Design the upright shaft that carries one rotor of a light quadcopter, 1,200,000 a year. It runs at up to 8,200 rpm in two sintered bushes. With z 0 at the lower bush's underside, the lower one (bore 2, length 2) reaches to z 2.0 and the upper one (bore 3, length 3) from z 9.7 to 12.7. A closed floor lies at z -0.3. Between them a plastic gear, 1.98 mm in bore, is pressed on from below and fills z 2.15 to 8.6. On top, the rotor hub has a socket from z 14.0 to 16.7, 3.08 mm in diameter with two flats 2.5 mm apart, and is held by an M1.6 screw that reaches down to z 14.9. The rotor lifts with 0.43 N and takes 4.8 mN·m; the lift must not pull on the gear's press fit.

Lift needs a shoulder under the upper bush, so the shaft gets a collar, 4.2 mm in diameter and 1.0 mm thick, which ends 0.1 mm below that bush. The same collar stops the gear when it is pressed on. The pressure is 0.43 N on about 6 mm², or 0.07 MPa.

A stepped pin with a collar, in this number, suits cold heading: little steel is cut away. Apart from the collar, the diameters grow from the foot up. The lower journal is 1.96 mm, so the gear slides over it freely. The gear's seat is 2.04 mm and knurled, to carry the torque. The upper journal is 2.96 mm. Both journals have 0.04 mm of play in their bushes and are ground.

Above the upper bush, two flats 2.4 mm apart drive the hub. The end is tapped M1.6, 2.7 mm deep, which is more than the screw's reach.

The part in build123d (millimetres):

```python
"""Rotor shaft. Here z 0 lies 1.2 mm below the lower bush's underside, so levels are 1.2 higher than in the brief."""

from functools import cache
from math import radians, tan
from build123d import *

THIN = 0.9  # wall of the pod, the gear's housing, over the upper bush
DRAFT = 1.0
RIB_DRAFT = 0.6
HUB_SCREW = (1.6, 3.2, 1.3)
POD = [(9.6, THIN), (9.35, 9.0), (8.3, 12.8), (4.7, 14.2), (4.4, 14.8)]  # (radius, z), from the rim up
POD_TOP = POD[-1][1]
LOWER_BUSH = (2, 2)
UPPER_BUSH = (3, 3)
BUSH_FLOOR, BUSH_ROOF = 1.2, POD_TOP - THIN  # their shoulders: the rotor's weight presses on the one, its lift on the other
JOURNAL_PLAY, FLOAT_DOWN, FLOAT_UP = 0.04, 0.15, 0.1
FOOT_D, SEAT_D, COLLAR_D, HEAD_D, HEAD_FLATS = LOWER_BUSH[0] - JOURNAL_PLAY, 2.04, 4.2, UPPER_BUSH[0] - JOURNAL_PLAY, 2.4
SHAFT_FOOT, SEAT_Z, FLATS_Z, SHAFT_TOP = 1.3, 3.8, 15.0, 17.9
COLLAR_TOP = BUSH_ROOF - UPPER_BUSH[1] - FLOAT_UP
CROWN_HUB_Z = (BUSH_FLOOR + LOWER_BUSH[1] + FLOAT_DOWN, COLLAR_TOP - 1.0)  # the gear is pressed home on the collar
TAP_DRILL, TAP_DEPTH, DRILL_DEPTH = 1.25, 2.7, 3.3


def inset(points, by):
    """An anticlockwise polygon with its edges moved inward, all alike or each by its own amount."""
    count, moved = len(points), []
    by = by if isinstance(by, list) else [by] * count
    normals = [Vector(a[1] - b[1], b[0] - a[0]).normalized() for a, b in zip(points, [*points[1:], points[0]])]
    for k, (x, y) in enumerate(points):
        m, n = normals[k - 1], normals[k]
        cross = m.X * n.Y - m.Y * n.X
        moved.append((x + (by[k - 1] * n.Y - by[k] * m.Y) / cross, y + (by[k] * m.X - by[k - 1] * n.X) / cross))
    return moved


def stack(*levels):
    """A faceted solid through polygons, each given as (points, z)."""
    return Solid.make_loft([Wire.make_polygon([(x, y, z) for x, y in points]) for points, z in levels], ruled=True)


def slab(points, root, tip, draft=DRAFT):
    """A polygon at the level root that narrows toward the level tip."""
    return stack((points, root), (inset(points, abs(tip - root) * tan(radians(draft))), tip))


def rib(x0, x1, y0, y1, root, tip, draft=RIB_DRAFT):
    """A block with these sizes at its tip, which widens toward its root."""
    (x0, x1), (y0, y1) = sorted((x0, x1)), sorted((y0, y1))
    return slab([(x0, y0), (x1, y0), (x1, y1), (x0, y1)], tip, root, -draft)


def post(at, d, root, tip, draft=RIB_DRAFT):
    """A round post or core pin of diameter d at its tip, which widens toward its root."""
    plane, height = Plane((at[0], at[1], root), z_dir=(0, 0, tip - root)), abs(tip - root)
    return Solid.make_cone(d / 2 + height * tan(radians(draft)), d / 2, height, plane) if draft else Solid.make_cylinder(d / 2, height, plane)


def shaft_profile(stock=0.0):
    """(radius, z) from foot to top: lower journal, gear seat, thrust collar and upper journal, with so much on the journals."""
    foot, seat, collar, head = FOOT_D / 2 + stock, SEAT_D / 2, COLLAR_D / 2, HEAD_D / 2 + stock
    return [(0, SHAFT_FOOT), (foot - 0.2, SHAFT_FOOT), (foot, SHAFT_FOOT + 0.3), (foot, SEAT_Z), (seat, SEAT_Z + 0.2), (seat, CROWN_HUB_Z[1]), (collar, CROWN_HUB_Z[1]),
            (collar, COLLAR_TOP), (head, COLLAR_TOP), (head, SHAFT_TOP - 0.3), (head - 0.2, SHAFT_TOP), (0, SHAFT_TOP)]


@cache
def make_rotor_shaft():  # knurled under the gear
    with BuildPart() as shaft:
        with BuildSketch(Plane.XZ):
            Polygon(*shaft_profile(), align=None)
        revolve(axis=Axis.Z)
        add([rib(-HEAD_D, HEAD_D, side * HEAD_FLATS / 2, side * HEAD_D, FLATS_Z, SHAFT_TOP, 0) for side in (1, -1)], mode=Mode.SUBTRACT)
        add([post((0, 0), HUB_SCREW[0], SHAFT_TOP, SHAFT_TOP - TAP_DEPTH, 0), post((0, 0), TAP_DRILL, SHAFT_TOP, SHAFT_TOP - DRILL_DEPTH, 0)], mode=Mode.SUBTRACT)
    return shaft.part


result = make_rotor_shaft()
```
